Users watch a plasma through a small window in the chamber's door. This ring holds the window's parts against the door's outer face.

Sizes in mm, from the door's face outward, about the window's axis:

- The glass, 50 across and 6 thick, must stand 0.3 off the door, which sets the squeeze of the O-ring beneath it.
- A soft cup, 53.8 across, surrounds the glass and lies 1 thick on top of it. A perforated steel disc, 53.6 across and 0.5 thick, follows.
- The door has four M6 threads, 9.5 deep, on a 66.7 circle at 45 degrees.
- The sight hole in the door is 30 across; the ring may not narrow it.
- The door's handle stands 38 out, and the ring must stay behind that.
- With the chamber vented, only the O-ring pushes outward. Hands touch the ring.
- Indoors, 150 a year.

The O-ring's squeeze should not depend on how hard someone tightens four screws. The ring therefore seats metal to metal on the door, and the depth of its recess sets the glass: 0.3 + 6 + 1 + 0.5 = 7.8 mm. The recess is 54 mm across, a close fit on the cup that centres the glass.

It is a round part, so it is turned from 6061, drilled and coated on the outside only. At 150 a year that needs no tooling.

The height is 20 mm. The screw heads sink 8 mm, which puts an M6 head 2 mm below the surface and out of the way of hands. The 12 mm below them lets a 20 mm screw enter the door by 8 mm, within its 9.5 mm of thread.

The outside is 81 mm, which leaves 1.6 mm of wall beyond the 11 mm counterbores. The bore matches the 30 mm sight hole. The front edges are chamfered 0.8 mm.

CAD program (FreeCAD, mm):

```python
"""Viewport ring."""

import math
import FreeCAD as App
import Part
from FreeCAD import Vector

CLEARANCE = {3: 3.4, 4: 4.5, 5: 5.5, 6: 6.6}
COUNTERBORE = {4: 8, 5: 10, 6: 11}
DOOR_CHAMFER = 0.8
RING_D, RING_H, RING_CIRCLE, RING_SINK, SIGHT_D = 81, 20, 66.7, 8, 30
WINDOW_T = 6
WINDOW_SEAT = 54
WINDOW_GAP = 0.3
CUSHION_T, SCREEN_T = 1, 0.5


def circle_of(d, start, count=4):
    return [(d / 2 * math.cos(a), d / 2 * math.sin(a)) for a in (math.radians(start + k * 360 / count) for k in range(count))]


def level(points, z):
    """Points (x, y) at one height."""
    return [Vector(u, v, z) for u, v in points]


ring = Part.makeCylinder(RING_D / 2, RING_H)
ring = ring.cut(Part.makeCylinder(SIGHT_D / 2, RING_H))
top_edges = [e for e in ring.Edges if e.CenterOfMass.z > RING_H - 0.01]
ring = ring.makeChamfer(DOOR_CHAMFER, top_edges)
ring = ring.cut(Part.makeCylinder(WINDOW_SEAT / 2, WINDOW_GAP + WINDOW_T + CUSHION_T + SCREEN_T))
for p in level(circle_of(RING_CIRCLE, 45), RING_H):
    ring = ring.cut(Part.makeCylinder(CLEARANCE[6] / 2, RING_H, p, Vector(0, 0, -1)))
    ring = ring.cut(Part.makeCylinder(COUNTERBORE[6] / 2, RING_SINK, p, Vector(0, 0, -1)))

result = ring
Part.show(result)
```
